A cleaning robot has to cross 15 mm door sills, and its rear casters are too small to climb them well. We need a guard on each that lifts the caster most of the way and always faces as the caster does.

Datum: the swivel axis at floor level, y forward. The wheel is 65 mm across and 18 wide, with its axle at y −18, z 32.5. The fork's legs stand at x ±10 to ±12.5; each runs from y −25 to −11 at z 26.5, up to y −13 to 12 at z 74. The axle is tapped M4 at both ends.

Everything must stay within 55 mm of the swivel axis and below z 86. The caster carries up to 100 N, on wet and gritty floors. 4,000 a year.

The guard is a dish round the swivel axis. Its cone climbs from 4.5 mm above the floor to 17 mm at a radius of 39, so its rim clears the 15 mm sill and its slope is 22 degrees. Lifting 100 N up that slope takes 100 × tan 22° = 40 N of push before friction. The wheel then has 4.5 mm left to climb.

Acetal slides well when wet and stands wear. It is injection moulded, 2.8 mm thick in the cone.

Two cheeks rise beside the wheel, and the fork's legs stand in recesses in them, so the dish turns with the fork. An M4 screw through each cheek into the axle's end holds it. A gap 20 mm wide, open to the rear, lets the 18 mm wheel through. All cheek faces have draft, so the part needs no slides; the 4.5 mm cross holes are drilled.

CAD program (CadQuery, mm):

```python
"""Rear caster dish."""

import math
import cadquery as cq

DRAFT = 0.6
DEEP_DRAFT = 1
REAR_CASTER = (65, 18, 86)
DISH_R, DISH_TOP, DISH_FOOT, DISH_LOW, DISH_T = 39, 17, 8, 4.5, 3  # a cone of 22 degrees
LEG_X, CHEEK_X, CHEEK_RISE = (10, 12.5), (11.2, 15), 18  # a fork's leg, and the dish's cheek round it


def slope(degrees):
    return math.tan(math.radians(degrees))


def turned(*profile):
    """Revolves (radius, z) points about z."""
    return cq.Workplane("XZ").polyline(profile).close().revolve(360, (0, 0), (0, 1))


def rounded(w, h, r, at):
    sketch = cq.Sketch().rect(w, h).vertices().fillet(r)
    return cq.Workplane("XY", origin=at).placeSketch(sketch)


def caster_leg(d, trail, high):
    """Side view of a fork's leg, from its top front corner; z = 0 is the floor."""
    return [(12, high - 12.1), (-13, high - 12.1), (-trail - 7, d / 2 - 6), (-trail + 7, d / 2 - 6)]


def dish_line(lift):
    return [(0, DISH_LOW + lift), (DISH_FOOT, DISH_LOW + lift), (DISH_R - lift * slope(DEEP_DRAFT), DISH_TOP + lift)]


def dish_moulding(d, trail, high):
    """Swivels with its caster, and slides up a 15 mm sill until the wheel has only 4.5 to climb. The fork's legs stand in its two cheeks; z = 0 is the floor."""
    head, _, _, toe = caster_leg(d, trail, high)
    top, (inner, outer) = d / 2 + CHEEK_RISE, CHEEK_X
    knee = toe[0] + (head[0] - toe[0]) * (top - toe[1]) / (head[1] - toe[1])
    side = [(-trail - 9, 0), (-trail - 7, d / 2 + 7), (knee - 4, top), (knee + 5, top), (DISH_R - 4, DISH_TOP + 1), (DISH_R - 4, 0)]
    leg = (
        rounded(2 * LEG_X[1], 4 * DISH_R, 1, (0, 0, toe[1]))
        .extrude(top, taper=-DRAFT)
        .intersect(
            cq.Workplane("YZ")
            .polyline([head, (-DISH_R, head[1]), (-DISH_R, toe[1]), toe])
            .close()
            .extrude(outer, both=True)
        )
    )
    cheek = (
        rounded(outer - inner, 2 * DISH_R, 1, ((inner + outer) / 2, 0, DISH_LOW))
        .extrude(top, taper=DRAFT)
        .intersect(cq.Workplane("YZ").polyline(side).close().extrude(outer, both=True))
        .intersect(turned(*dish_line(DISH_T / 2), (DISH_R, high), (0, high)))
        .cut(leg)
    )
    slot = rounded(2 * LEG_X[0], 2 * DISH_R, 2, (0, DISH_FOOT - DISH_R, DISH_LOW)).extrude(
        DISH_TOP + DISH_T, taper=-DRAFT
    )
    return (
        turned(*dish_line(0), *reversed(dish_line(DISH_T)))
        .union(cheek)
        .union(cheek.mirror("YZ"))
        .cut(slot)
    )


def caster_dish(d, trail, high):
    axle = cq.Workplane("YZ").center(-trail, d / 2).circle(4.5 / 2).extrude(DISH_R, both=True)
    return dish_moulding(d, trail, high).cut(axle)


result = caster_dish(*REAR_CASTER)
```
